An infrared emitter and its receiver sit side by side, 8 mm apart, on an upright circuit board and look out through the smoked wall of a dry box to find pool walls. Light that strays from one to the other inside the box would blind the sensor, and this part has to stop it. The wall is 7 mm in front of the board and leans back by 1°, each eye needs a clear view about 4 mm across, and the board's upper edge is 8.8 mm above the eyes; there is no load, and we build 20,000 robots a year.

Light can cross in the gap between board and wall, so the gap itself has to be filled round each eye. A block of black foam does that without pressing hard on the board or the window, and a steel-rule die cuts outline and holes in one stroke.

The block is 18 x 10 mm and 8 mm thick, 1 mm more than the gap. Because the wall leans, it squeezes the upper edge by 1.1 mm and the lower edge by 0.9 mm. A block of 7 mm, the full gap, has no squeeze: its lower edge may stand off by about 0.1 mm, and a foam sheet only 0.5 mm thin opens a slit of 0.4 to 0.6 mm right across between the eyes. At 8 mm the wall still squeezes the foam by 0.4 mm if the sheet is that thin.

Two 4.4 mm holes, 8 mm apart, leave 3.6 mm of foam between the eyes and 2.8 mm round the outside. The block is bonded to the board, so it stays in line with the eyes when the cover comes off. The cover goes on from above, and its wall would rub down the foam, so the fitter holds it 1.5 mm forward until its pins enter, 4 mm from home. Whether those last 4 mm drag the foam across the eyes has to be tried on the first boards; a smooth black film on the foam's face would let the wall slide.

CAD program (OpenSCAD, mm):

```openscad
// Sensor hood.
// Black foam from the circuit board to the box's wall, so that no light of the emitter reaches the receiver inside the box.
// The origin is on the board, midway between the eyes; z points to the wall and y up.

$fn = 96;

SIDES = [-1, 1];  // one eye on each side of the middle
SENSOR_PITCH = 8;
SENSOR_HOOD = [18, 10, 8];  // 1 thicker than the gap, so that the wall squeezes it
SENSOR_BORE = 4.4;
CORNER_R = 2;

module sensor_eyes() {
    for (s = SIDES)
        translate([s * SENSOR_PITCH / 2, 0])
            children();
}

module sensor_hood() {
    linear_extrude(SENSOR_HOOD[2])
        difference() {
            offset(r = CORNER_R)
                square([SENSOR_HOOD[0] - 2 * CORNER_R, SENSOR_HOOD[1] - 2 * CORNER_R], center = true);
            sensor_eyes()
                circle(d = SENSOR_BORE);
        }
}

sensor_hood();
```
